Against chips, seven nested boxes cover a boring mill's ways at each end of the table. We need the largest, which moves with the table and draws out the next five at up to 3.2 m/min; the smallest is fixed.

Heights are from the ways' top, widths from the middle plane. The table's end face is flat from 26 to 136 high and wider than the box. The sixth box has its roof at 56 and its sides at ±555. Two catches, 2 thick, stand on its table end up to 60. A wiper strip, 10 long and 6 high, goes under our box's outer end and must meet them.

The set's six joints share 2,458 of travel. Closed, it gets 533, with the boxes 14 apart. Beside the box, a scale reaches 546 out and an apron begins at 579; cast lugs end 82 below. Make 40 a year.

This box has to hang on the table and pull the next five by its wiper. It is cut by laser from 2 mm DC01 and folded, which needs no dies for 40 a year, and is left bare and oiled.

The table's end face has to close the inner end, so there is no back panel. Instead the roof's edge is folded up into a flange 30 mm high. Two 6.6 mm holes in it, at ±400, lie above the roof, within a key's reach.

Beside the flange, the roof's corners, 32 mm wide, and both skirts run on to 0.5 mm from the table. If they ended where the flange's bend begins, they would stop 4 mm short, and chips could fall through onto the scale. A slit 1 mm wide at each end of the flange, cut 2 mm past the start of the bend, lets it still be folded. These slits and the 0.5 mm stay open to the finest chips.

The roof lies at 64. That leaves 6 mm over the sixth box for the wiper, and 2 mm over its catches. Sides at ±558 give 1 mm of play on that box, 10 mm to the scale and 21 to the apron. The skirts end 27 mm above the lugs.

At 442 mm long, less 14, 10 and 2 for spacing, wiper and catch, the joint gives 416; six give 2,496.

CAD program (FreeCAD, mm):

```python
"""Cover box 7, the largest. The ways' top lies at z = 720, the middle plane at y = 0 and the table's end face at x = 442."""

import FreeCAD as App
import Part
from FreeCAD import Vector

PX = Vector(1, 0, 0)
CARRIER_HALF = 537
COVER_L, COVER_T, COVER_FLANGE_H = 442, 2, 30
COVER_TOP, COVER_RISE, COVER_HALF, COVER_SPREAD = 736, 8, 540, 3  # the smallest box, and the step to the next
CLEARANCE = {4: 4.5, 5: 5.5, 6: 6.6, 8: 9, 10: 11, 12: 13.5, 16: 17.5, 24: 26}


def both(half):
    return (-half, half)


def block(x, y, z):
    (x0, x1), (y0, y1), (z0, z1) = x, y, z
    return Part.makeBox(x1 - x0, y1 - y0, z1 - z0, Vector(x0, y0, z0))


def rounded(solid, radius, *middles):
    """The solid with a fillet on the edges that have these middles."""
    edges = [e for e in solid.Edges if any(e.CenterOfMass.distanceToPoint(m) < 0.01 for m in middles)]
    return solid.makeFillet(radius, edges)


k = 6

top, half, t = COVER_TOP + k * COVER_RISE, COVER_HALF + k * COVER_SPREAD, COVER_T
skirt, panel_half = 665, CARRIER_HALF - 12
back, edge = COVER_L - t, top + COVER_FLANGE_H
gap, slit = 0.5, 1  # from the corners and skirts to the table, and at each end of the flange

# The top with its two side skirts, with bends of inside radius t
run = (0, COVER_L - gap)
middle = run[1] / 2
outside = rounded(block(run, both(half), (skirt, top)), 2 * t,
                  *[Vector(middle, y, top) for y in both(half)])
inside = rounded(block(run, both(half - t), (skirt, top - t)), t,
                 *[Vector(middle, y, top - t) for y in both(half - t)])
cover = outside.cut(inside)

# Room for the flange's bend and the slits beside it, which run t past the start of the bend
cover = cover.cut(block((COVER_L - 3 * t, COVER_L), both(panel_half + slit), (skirt, edge)))

# The flange that stands up at the back, bent from the top sheet
outside = rounded(block((0, COVER_L), both(panel_half), (top - t, edge)), 2 * t, Vector(COVER_L, 0, top - t))
inside = rounded(block((0, back), both(panel_half), (top, edge)), t, Vector(back, 0, top))
flange = outside.cut(inside)

box = cover.fuse(flange).removeSplitter()

# Screw holes to the table
holes = [Part.makeCylinder(CLEARANCE[6] / 2, t, Vector(back, y, edge - 12), PX) for y in both(400)]
box = box.cut(holes)

result = box
Part.show(result)
```
